- Clamps to the top of a sliding rod, sets how far springs can push the rod down, and can carry a sensor's pin. Two per machine, 1,200 a year.
- Datum: rod axis at the block's underside; y back, mm.
- Rod: 4 mm, ending 22.3 above the datum, with a flat 0.5 deep on its front from 0.8 to 9.3. An M3 × 4 set screw bears on the flat, so the block can't turn.
- The underside lands on a bush flange, 9.5 across.
- Sensor pin: 3 mm, pointing back, at height 28.5.
- Height must be adjustable by at least 1 either way.
- Spring load: 4 N at rest on the flange, with a knock when the rod springs back.
- Room: 15 wide; 9 in front of the axis and 8.3 behind, where the heads of the sensor's screws stand.

The load is tiny, so the shape comes from the screw and the pin. I saw 33 mm lengths from 7.938 × 11.112 mm aluminium bar, drill three holes in a jig, tap the screw's and ream the pin's to 2.98 mm, since the pin is pressed in. The bore's drill then runs through once more to clear the burrs inside, which tumbling can't reach, and tumbling takes off the rest. No face needs milling.

The rod's bore is 4.1 mm and leaves 1.9 mm of wall each side. It is off centre: 7 mm of bar lies in front of the axis and 4.1 mm behind. That gives about 5 mm of thread, of which the 4 mm set screw fills 3.4 mm when it bears on the flat.

The screw sits 4 mm up. On the rod's flat it can move 1.7 mm one way and 3.8 mm the other before its edge leaves the flat, which covers the adjustment.

The pin's hole goes right through at 28.5 mm. The rod ends 4.7 mm below the pin, so the two never meet; that is why the block is so tall. Both blocks are drilled alike, though only one gets a pin.

The part in FreeCAD (millimetres):

```python
"""Regulator block."""

import FreeCAD as App
import Part
from FreeCAD import Vector

DOWN = Vector(0, 0, -1)
FRONT = Vector(0, -1, 0)
BACK = Vector(0, 1, 0)
lead_in, press = 0.4, 0.02  # holes for dowels and bearings are so much under size
rod_d = 4
regulator_size, regulator_front, regulator_screw_z, regulator_pin_z = (7.938, 11.112, 33), -7, 4, 28.5


def holes(points, way, d, depth):
    return [Part.makeCylinder(d / 2, depth, Vector(*p), -way) for p in points]


def lead_ins(points, way, d):
    return [
        Part.makeCone(d / 2, d / 2 + 2 * lead_in, 2 * lead_in, Vector(*p) - way * lead_in, way)
        for p in points
    ]


def fitted(points, way, d, depth):
    """Holes for pins, bushes and bearings, with a lead-in."""
    return holes(points, way, d, depth) + lead_ins(points, way, d)


def block(x, y, z):
    """A box between two values on each axis."""
    return Part.makeBox(
        abs(x[1] - x[0]), abs(y[1] - y[0]), abs(z[1] - z[0]), Vector(min(x), min(y), min(z))
    )


def make_regulator_block():
    """Clamped on its rod, it sets how far the springs can push the rod down."""
    w, deep, h = regulator_size
    regulator = block((-w / 2, w / 2), (regulator_front, regulator_front + deep), (0, h))
    cutters = fitted([(0, 0, 0)], DOWN, rod_d + 0.1, h)
    cutters += holes([(0, regulator_front, regulator_screw_z)], FRONT, 3, -regulator_front)
    cutters += fitted([(0, regulator_front + deep, regulator_pin_z)], BACK, 3 - press, deep)
    for cutter in cutters:
        regulator = regulator.cut(cutter)
    return regulator.removeSplitter()


result = make_regulator_block()
Part.show(result)
```
